Each of these road wheels fits on one end of a 3.5 mm steel axle under a push-along toy truck, and wheel and axle turn together. The axle is 28 mm above the floor, ends 47 mm from the truck's centre plane and is knurled over its last 11 mm; the wall that carries it has its outer face at 34.35 mm, and about half a millimetre of side float is wanted there. The mudguards leave a radius of 29 mm round the axle, and nothing may stand out past 80 mm. Loads are 29 N downward and a child's outward pull of 90 N, at 1 m/s on hard floors, and 300,000 wheels are needed a year.

PP suits a wheel that is knocked about and pressed onto steel, because it stretches without cracking. The bore is 3.4 mm for the 3.5 mm axle and grips it over 11.6 mm. If the pressure relaxes to about 9 MPa, the hold is 9 × 127 mm² × 0.2 = 230 N, before counting the knurl, against a 90 N pull.

The inner boss stands 1.1 mm proud of the tread's inner edge. It runs against the carrying wall in place of a washer and leaves 0.55 mm of float. The bore is blind, so no axle end shows.

The tread is 56 mm across and 28 mm wide, a shell of about 1.6 mm, joined to the hub by a dished face and six ribs, about 1.1 mm thick at the face and 0.7 to 0.9 mm at their free edge. Its crown is at mid width: the mould parts there, and both halves draw freely. The hub ends 72 mm from the centre plane.

CAD program (FreeCAD, mm):

```python
"""Wheel. Its axis is Z, from the inner edge of the tread outward."""

import math
import FreeCAD as App
import Part
from FreeCAD import Vector

TRIM_WALL = 1.6
DRAFT = 0.6
WHEEL_R, WHEEL_Y, TREAD_W, WHEEL_FACE, HUB_TOP = 28.0, 36.0, 28.0, 33.5, 36.0
RING_R, RING_W, WHEEL_HOLES, WHEEL_HOLE_R, WHEEL_HOLE_D = 22.0, 1.4, 6, 16.5, 4.0
AXLE_L = 94.0
WHEEL_BORE = 3.4
THRUST_Y = 34.9

ORIGIN, AXIS = Vector(0, 0, 0), Vector(0, 0, 1)


def outline(points, y=0.0):
    """A face within a polygon of (x, z) points at the given Y, whose corners may be rounded."""
    corners = [Vector(p[0], y, p[1]) for p in points]
    edges, starts, ends = [], [], []
    for i, p in enumerate(corners):
        start = end = p
        if len(points[i]) > 2:
            radius = points[i][2]
            u = (corners[i - 1] - p).normalize()
            v = (corners[(i + 1) % len(corners)] - p).normalize()
            half = u.getAngle(v) / 2
            start, end = p + u * (radius / math.tan(half)), p + v * (radius / math.tan(half))
            middle = p + (u + v).normalize() * (radius / math.sin(half) - radius)
            edges.append((i, Part.Arc(start, middle, end).toShape()))
        starts.append(start)
        ends.append(end)
    arcs = dict(edges)
    path = []
    for i in range(len(corners)):
        if i in arcs:
            path.append(arcs[i])
        path.append(Part.LineSegment(ends[i], starts[(i + 1) % len(corners)]).toShape())
    return Part.Face(Part.Wire(path))


def rect(u0, u1, v0, v1, z):
    """A rectangular wire at height z."""
    return Part.makePolygon([Vector(u, v, z) for u, v in ((u0, v0), (u1, v0), (u1, v1), (u0, v1), (u0, v0))])


r, t, thrust = WHEEL_R, TRIM_WALL, THRUST_Y - WHEEL_Y
depth = AXLE_L / 2 - WHEEL_Y + 0.5
outside = [(r - 0.7, 0), (r - 0.15, 0.7), (r, TREAD_W / 2), (r - 0.15, TREAD_W, 1.5), (RING_R + 1.3, WHEEL_FACE), (RING_R + RING_W / 2, WHEEL_FACE), (RING_R + RING_W / 2 - 0.1, WHEEL_FACE + 0.6),
           (RING_R - RING_W / 2 + 0.1, WHEEL_FACE + 0.6), (RING_R - RING_W / 2, WHEEL_FACE), (19.5, 30.5), (13.5, 30), (7.8, HUB_TOP - 0.5), (6.8, HUB_TOP - 0.5), (6.7, HUB_TOP - 1.3), (5.3, HUB_TOP - 1.3), (5.2, HUB_TOP), (3.7, HUB_TOP)]
hub = [(3.3, depth + t + 1), (0, depth + t), (0, depth), (WHEEL_BORE / 2, depth), (WHEEL_BORE / 2, thrust + 0.5), (WHEEL_BORE / 2 + 0.4, thrust), (3.4, thrust), (3.6, depth - 1), (4.9, depth + 1)]
inside = [(5.2, HUB_TOP - 2.9), (7.7, HUB_TOP - 2.9), (12.9, 30 - t), (20.3, 30.5 - t), (RING_R + 0.3, WHEEL_FACE - t - 0.3), (r - t - 0.35, TREAD_W - 0.6), (r - t, 0)]
web = [(4.4, depth + 2), (r - 1.2, 22), (r - 1.2, TREAD_W - 0.6), (RING_R + 0.3, WHEEL_FACE - 1.3), (20.1, 29.5), (13.1, 29), (7.7, HUB_TOP - 2.3), (4.4, HUB_TOP - 2.3)]

# turned so that the seam lies at a rib and a lug, clear of the holes
wheel = outline(outside + hub + inside).revolve(ORIGIN, AXIS, 360).rotated(ORIGIN, AXIS, 90)

# the ribs narrow from the hub's top down
inset = (HUB_TOP - depth) * math.tan(math.radians(DRAFT))
blade = Part.makeLoft([rect(0, r, -0.6, 0.6, HUB_TOP),
                       rect(inset, r - inset, -0.6 + inset, 0.6 - inset, depth)], True, True)
rib = outline(web, -2).extrude(Vector(0, 4, 0)).common(blade)
ribs = [rib.rotated(ORIGIN, AXIS, 360 * (k + 0.5) / WHEEL_HOLES) for k in range(WHEEL_HOLES)]

lug = Part.makeBox(2.2, 1.2, 1, Vector(6 - 1.1, -0.6, HUB_TOP - 1.5))
lugs = [lug.rotated(ORIGIN, AXIS, 90 * k) for k in range(4)]

hole = Part.makeCylinder(WHEEL_HOLE_D / 2, 4, Vector(WHEEL_HOLE_R, 0, 29.6 - 2))
holes = [hole.rotated(ORIGIN, AXIS, 360 * k / WHEEL_HOLES) for k in range(WHEEL_HOLES)]

wheel = wheel.multiFuse(ribs + lugs).removeSplitter()
result = wheel.cut(holes).removeSplitter()
Part.show(result)
```
